- Hides eight countersunk M2.5 screws round the elbow of a robot arm, and keeps dirt out of their heads.
- The elbow is Ø69 there. The screws lie in a groove 7.5 wide with a floor of Ø67.4; their heads are 0.2 below that floor.
- It goes on over the elbow's Ø69 end and must come off again without damage when the screws are needed.
- It must stay in place by itself while the arm turns. People may brush against it.
- One per arm, 400 a year.

A closed ring that is stretched into its groove needs no glue and leaves the screws within reach. Silicone suits that: passing the Ø69 end stretches it by 4.5%, and it springs back.

I mould the bore at Ø66.05, so on the Ø67.4 floor the band stays stretched by 2% and grips. The width is the groove's 7.5 mm, which leaves next to no gap at its sides. The outside is moulded at Ø69.8 and grows to about Ø71 on the floor, so it stands about 1 mm proud of the elbow and a fingernail finds its edge. Both outer edges have a 0.3 mm chamfer, so that a sleeve brushing past doesn't lift them.

The section is a plain rectangle without undercuts, and a simple shut mould presses it.

The part in build123d (millimetres):

```python
"""Narrow band."""

from functools import cache
from build123d import *

FOREARM_D = 69
BAND_PROUD, BAND_SUNK, BAND_STRETCH = 0.4, 0.8, 0.02
NARROW_BAND = 7.5


def chamfered(outline):
    """(diameter, z) corners; a third size chamfers that corner."""
    points = []
    for before, (d, z, *edge), after in zip(outline[-1:] + outline[:-1], outline, outline[1:] + outline[:1]):
        for toward in (before, after) if edge else (None,):
            step = Vector((toward[0] - d) / 2, toward[1] - z).normalized() * edge[0] if edge else Vector()
            points.append((d + 2 * step.X, z + step.Y))
    return points


def turned(outline, frame=Plane.XY):
    """The half section of a round body about the frame's z."""
    return Face(Wire.make_polygon([frame.from_local_coords((d / 2, 0, z)) for d, z in chamfered(outline)]))


def turn(outline, frame=Plane.XY, mode=Mode.ADD):
    revolve(turned(outline, frame), Axis(frame.origin, frame.z_dir), mode=mode)


@cache
def make_band(d, width):
    bore, outside = (d - 2 * BAND_SUNK) * (1 - BAND_STRETCH), d + 2 * BAND_PROUD
    with BuildPart() as band:
        turn([(bore, 0), (outside, 0, 0.3), (outside, width, 0.3), (bore, width)])
    return band.part


result = make_band(FOREARM_D, NARROW_BAND)
```
